- Job: one of two long bottom members of a welded floor frame under a vacuum system. Left and right should be interchangeable.
- Datum: axis of the front levelling foot; all distances run rearward.
- Feet at 0, 1,004 and 2,114 mm. Each has an M12 stud, held in a tapped round pad, 36 mm across and 20 mm thick, that is welded under the rail. The stud can rise 18 mm above the rail's underside.
- Welded on top: a round post, 42.4 mm, at 609; square legs, 50 mm, at 1,004, 1,584 and 2,114.
- Cross members 50 mm wide meet its side, the first at 0 and the last at 2,114.
- M6 earthing nuts are welded on top at 374 and 1,734; their screws project 5 mm below the nut.
- A water manifold is held on top by two M4 screws at 684 and 904, with no access from inside.
- Load: up to 1.5 kN down from the post and from the leg at 1,584.
- Dry laboratory; 10 a year.

The worst load is the leg at 1,584, which stands between two feet 1,110 mm apart. Taken as a simple beam, the moment is 1.5 kN × 580 × 530 / 1,110 = 0.42 kN m. Box tube of 50 × 50 × 3 mm has a section modulus of about 7,800 mm³, so it sees 53 MPa and sags about 1 mm. It also matches the legs' width.

The rail is sawn from S235 tube, 2,204 mm long. That is 45 mm past each end foot, which leaves 20 mm beyond the neighbours' edges for welding.

Every hole goes through one wall only. Three of 14 mm underneath clear the foot studs, and two of 6.7 mm on top clear the earthing screws. A 3 mm wall holds only four turns of an M4 thread, so two 6 mm holes take blind rivet nuts instead. Both rails get all the holes, so one drilling jig serves either side. Powder coating follows once the frame is welded, with the earthing nuts masked, as the earth leads need bare metal.

The part in CadQuery (millimetres):

```python
"""Base rail. Runs rearward along z from its front end, 45 mm ahead of the front foot's axis; +y is down.

The _Y and _YS constants count along the frame, from a zero 434 mm behind that axis.
"""

import cadquery as cq

CLEAR = {2: 2.4, 2.5: 2.9, 3: 3.4, 4: 4.4, 5: 5.5, 6: 6.7, 8: 8.4, 10: 11, 12: 14, 20: 22}
TUBE = 50
TUBE_WALL = 3
FRONT_POST_Y = -434
LEG_YS = (570, 1150, 1680)
FOOT_YS = (FRONT_POST_Y, LEG_YS[0], LEG_YS[2])
EARTH_YS = (1300, -60)

BASE_RAIL_Y = FRONT_POST_Y - TUBE / 2 - 20
FRAME_END_Y = LEG_YS[2] + TUBE / 2
MANIFOLD_YS = (250, 470)
RIVET_HOLE = 6


def bar(w, r, length):
    return cq.Workplane("XY").rect(w, w).extrude(length).edges("|Z").fillet(r)


def box_tube(length):
    return bar(TUBE, 2 * TUBE_WALL, length).cut(bar(TUBE - 2 * TUBE_WALL, TUBE_WALL, length))


def drills(d, ys, depth):
    """Drills from the rail's axis; a positive depth goes towards -y."""
    points = [(0, y - BASE_RAIL_Y) for y in ys]
    return cq.Workplane("XZ").pushPoints(points).circle(d / 2).extrude(depth)


rail = box_tube(FRAME_END_Y + 20 - BASE_RAIL_Y)
rail = rail.cut(drills(CLEAR[12], FOOT_YS, -TUBE))
for d, ys in ((RIVET_HOLE, MANIFOLD_YS), (CLEAR[6], EARTH_YS)):
    rail = rail.cut(drills(d, ys, TUBE))

result = rail
```
